At the robot's rear, this part holds one charging contact and the main isolator behind a 66 by 45 mm window in the cover, insulates the contact (29 V, 10 A) and shelters the switch from knocks; we need 200 a year, for indoor use. Measured from the rear edge of the deck's underside, on the part's centreline, two M4 threads in the deck lie 26 mm to each side and 32 ahead, the window's middle lies 29.5 below, and the cover's inner face is at least 4 behind. The contact is a bar of 60 by 10 by 6 mm, 14 below and with its outer face 7 behind, held from inside by M3 screws 20 to each side of a central terminal screw; the switch, 30 by 22 and 26 deep, snaps into a 2 mm panel with its middle 37 below.

The part must insulate, and it has pockets from the front and the rear. At 200 a year I print it in PA12 powder, which needs no tool and no draft.

A 5 mm flange reaches forward under the deck for the two M4 screws. The block is 68 mm wide. The switch sits in a recess 62 by 28 mm and 22 deep, so nothing passing the robot can catch its rocker. The recess floor is 2 mm, as the switch's clips require, and the walls around it are 3 mm.

Above it, the contact lies in a seat 1 mm deep with 0.4 mm play all round. Behind the seat 6 mm of nylon remain for the screws to clamp. An 18 by 8 mm slot in the middle lets the cable lug lie directly on the metal, so the current's joint doesn't depend on plastic that creeps. A pocket open to the front gives access to screws and lead.

The model, in CadQuery:

```python
"""Charging block. x = 0 is its centreline, +y points to the robot's rear and z is the height above the floor; the rear edge of the deck's underside lies at y = 272, z = 179."""

import cadquery as cq

SIDES = (-1, 1)
BACK = (0, 1, 0)
LEFT = (-1, 0, 0)
CLEAR = {3: 3.4, 4: 4.5, 5: 5.5, 6: 6.6, 8: 9}


def two(x, *rest):
    return [(s * x, *rest) for s in SIDES]


WALL = 3
SKIRT_TOP = 188
PLATE_T = 6  # deck
DECK_TOP = SKIRT_TOP - WALL
DECK_Z = DECK_TOP - PLATE_T
PORT_W = 68
PORT_Y = 274
PORT_Z = 125
PORT_T = 6
PORT_FLANGE_Y, PORT_FLANGE_T, PORT_SCREWS = 233, 5, two(26, 240)
RECESS, RECESS_Y, RECESS_Z, RECESS_T = (62, 28), 252, 142, 2
CONTACT, CONTACT_Z, CONTACT_SCREW_X, TERMINAL_SLOT = (60, 10, 6), 165, 20, (18, 8)
CONTACT_SEAT, CONTACT_PLAY = 1, 0.4  # the contact lies in a shallow seat
CONTACT_Y = PORT_Y - CONTACT_SEAT
ISOLATOR = (30, 22)


def window(size, radius):
    return cq.Sketch().rect(*size).vertices().fillet(radius)


PORT_FACE, RECESS_FLOOR = (cq.Plane(origin=(0, y, z), xDir=LEFT, normal=BACK) for y, z in ((CONTACT_Y, CONTACT_Z), (RECESS_Y, RECESS_Z)))
opening = window((ISOLATOR[0] + 0.4, ISOLATOR[1] + 0.4), 0.5)

back, roof, flange = RECESS_Y - RECESS_T, 2 * RECESS_Z - PORT_Z, DECK_Z - PORT_FLANGE_T
block = (
    cq.Workplane("YZ")
    .polyline([(back, PORT_Z), (PORT_Y, PORT_Z), (PORT_Y, DECK_Z), (PORT_FLANGE_Y, DECK_Z), (PORT_FLANGE_Y, flange), (back, flange)])
    .close()
    .extrude(PORT_W / 2, both=True)
)

# room for the contact's screws and lead
block = block.cut(
    cq.Workplane(origin=(0, back, roof))
    .box(RECESS[0], CONTACT_Y - PORT_T - back, flange - roof, centered=(True, False, False))
)

# the cable lug lies on the contact itself
block = block.cut(cq.Workplane(PORT_FACE).slot2D(*TERMINAL_SLOT).extrude(-PORT_T))
block = block.cut(
    cq.Workplane(PORT_FACE)
    .pushPoints(two(CONTACT_SCREW_X, 0))
    .circle(CLEAR[3] / 2)
    .extrude(-PORT_T)
)
block = block.cut(
    cq.Workplane(PORT_FACE)
    .rect(*[size + 2 * CONTACT_PLAY for size in CONTACT[:2]])
    .extrude(CONTACT_SEAT)
)

block = block.cut(cq.Workplane(RECESS_FLOOR).placeSketch(window(RECESS, 3)).extrude(PORT_Y - RECESS_Y))
block = block.cut(cq.Workplane(RECESS_FLOOR).placeSketch(opening).extrude(-RECESS_T))

block = block.cut(
    cq.Workplane(origin=(0, 0, DECK_Z))
    .pushPoints(PORT_SCREWS)
    .circle(CLEAR[4] / 2)
    .extrude(-PORT_FLANGE_T)
)

result = block
```
